A robot joint's motor drives its gear through this hollow shaft, which turns at up to 2670 rpm round a cable tube of 35 mm and passes on about 15 N m at most. From its gear end it carries a pressed coupling hub (49 mm bore, 0 to 22 mm), a lip seal for 50 mm (25 to 33 mm), a floating bearing 50 × 65 × 7 (35.5 to 42.5 mm), a bonded motor rotor of 72 mm bore (45 to 105 mm), a second such bearing that takes the gear's thrust both ways (114.5 to 121.5 mm), a brake hub of 49 mm bore with two flats 47.3 mm apart (to 141.5 mm) and a bonded code ring (to 144.5 mm). Grease lies on the gear's side of the seal. A V-ring on the cable tube keeps it out of the bore, and so off the brake; its lip runs on the face of the shaft's gear end, at a diameter of about 41 mm. The yearly need is 1000.

Fifteen newton metres stress a 49 mm tube with a 38 mm bore by about 1 MPa, so strength doesn't set its sizes; the bearings and the cable tube do. The 38 mm bore leaves 1.5 mm round the tube.

The seal's lip runs at π × 0.05 × 2670 / 60 = 7 m/s, which would wear a groove in soft steel. The shaft is therefore turned from 42CrMo4, its seal track is hardened, and its journals are ground to 50.01 mm for a light press. The V-ring's lip runs on the gear end at π × 0.041 × 2670 / 60 = 5.7 m/s, so that face is turned fine and square, to Ra 0.8 µm, and kept free of scratches.

The gear end is 49.04 mm, for the coupling's press fit. The step from there up to the front journal is 0.49 mm high. A chamfer of 0.2 mm would leave 0.29 mm of it square, which can nick the seal's lip on its way over. The step is therefore a smooth lead-in of 20°, from 22 to 23.3 mm, which ends short of the seal. It gives the coupling hub no stop, so the hub is pressed on until it lies flush with the gear end. The rotor sits on a 71.94 mm seat against a collar. This seat is solid down to the bore and is the heaviest part of the shaft, about 1.4 kg.

The rear journal ends 0.3 mm short of its bearing's face, so the brake's hub bears on the ring and clamps it against a shoulder. Two flats, 47.2 mm apart, turn the brake.

The model, in FreeCAD:

```python
"""Large rotor shaft. Its gear end lies at z = 75.5, and z runs on toward the code ring; z = 0 is the joint's output face."""

import math
import FreeCAD as App
import Part
from FreeCAD import Vector

BEARING_PRESS = 0.01
BOND = 0.06
PRESS = 0.04
HUB_PRESS = 0.02
LEAD_IN = 0.5  # chamfer of bores and spigots
SEAL_LEAD_IN = 20  # degrees to the axis; the shaft seal's lip climbs it to the front journal
SPLINE_STEP = 2.5  # the circular spline's register for the front plate
RIB, LIP = 1, 1.5  # thickness of the rib behind the shaft seal, and of the lip that a ball bearing stops on
FLAT_DEPTH = 0.9  # the brake hub's flats on the rotor shaft
BRAKE_PLATE = 3
RING_HEIGHT = 4

bearing, bearing_at = (80, 175, 25), 15
cup_length = 57
spline_width = 22
shaft_bore, ball, seal_width = 38, (50, 65, 7), 8
stack, winding, rotor_bore = 60, 6.5, 72
land, wave_height = 2.5, 1.5  # the rotor bearings' shoulders and spring
brake, ring_lip = (112, 22, 10), 0

# the heights of the joint's stack
cup_at = bearing_at + bearing[2] + 0.5
spline_top = cup_at + cup_length
spline_at = spline_top - spline_width
seal_at = spline_top + SPLINE_STEP + 0.5
spring_at = seal_at + seal_width + RIB
front_at = spring_at + wave_height
stack_at = front_at + ball[2] + 2.5
stack_top = stack_at + stack
ceiling = stack_top + winding + 1.5
rear_at = ceiling + LIP
floor = rear_at + ball[2]
brake_top = floor + brake[1]
ring_top = brake_top - BRAKE_PLATE + RING_HEIGHT
shaft_top = ring_top - ring_lip
seat_d = ball[0] - 1  # rotor shaft under wave generator, brake hub and code ring
journal_top = floor - 0.3


def broken(corners):
    """An outline of (r, z) corners; a third number chamfers that corner."""
    out = []
    for before, here, after in zip(corners[-1:] + corners[:-1], corners, corners[1:] + corners[:1]):
        for r, z, *_ in (before, after) if len(here) > 2 else ():
            share = here[2] / math.dist((r, z), here[:2])
            out.append((here[0] + (r - here[0]) * share, here[1] + (z - here[1]) * share))
        if len(here) == 2:
            out.append(here)
    return out


def section(corners):
    """The half section of a round piece, to revolve about z."""
    points = [Vector(0, r, z) for r, z in broken(corners)]
    return Part.Face(Part.makePolygon(points + points[:1]))


def rotor_shaft_section():
    """The rear bearing is shut in between a shoulder and the brake's hub, and takes the gear's thrust both ways."""
    bore, journal, seat, hub = shaft_bore / 2, (ball[0] + BEARING_PRESS) / 2, seat_d / 2, (rotor_bore - BOND) / 2
    shoulder, bearing_top = ball[0] / 2 + land, front_at + ball[2]
    journal_at = spline_top + (journal - seat - PRESS / 2) / math.tan(math.radians(SEAL_LEAD_IN))
    return [(bore, spline_at, 0.3), (seat + PRESS / 2, spline_at, LEAD_IN), (seat + PRESS / 2, spline_top), (journal, journal_at), (journal, bearing_top),
            (shoulder, bearing_top), (shoulder, bearing_top + 1), (hub + 1.5, bearing_top + 1), (hub + 1.5, stack_at), (hub, stack_at), (hub, stack_top, LEAD_IN),
            (shoulder, stack_top), (shoulder, rear_at), (journal, rear_at), (journal, journal_top, 0.2),
            (seat + HUB_PRESS / 2, journal_top), (seat + HUB_PRESS / 2, shaft_top, 0.3), (bore, shaft_top, 0.3)]


shaft = section(rotor_shaft_section()).revolve(Vector(0, 0, 0), Vector(0, 0, 1), 360)
for side in (1, -1):
    y = side * (seat_d / 2 - FLAT_DEPTH + 2)
    shaft = shaft.cut(Part.makeBox(seat_d, 4, shaft_top, Vector(-seat_d / 2, y - 2, journal_top)))

result = shaft.removeSplitter()
Part.show(result)
```
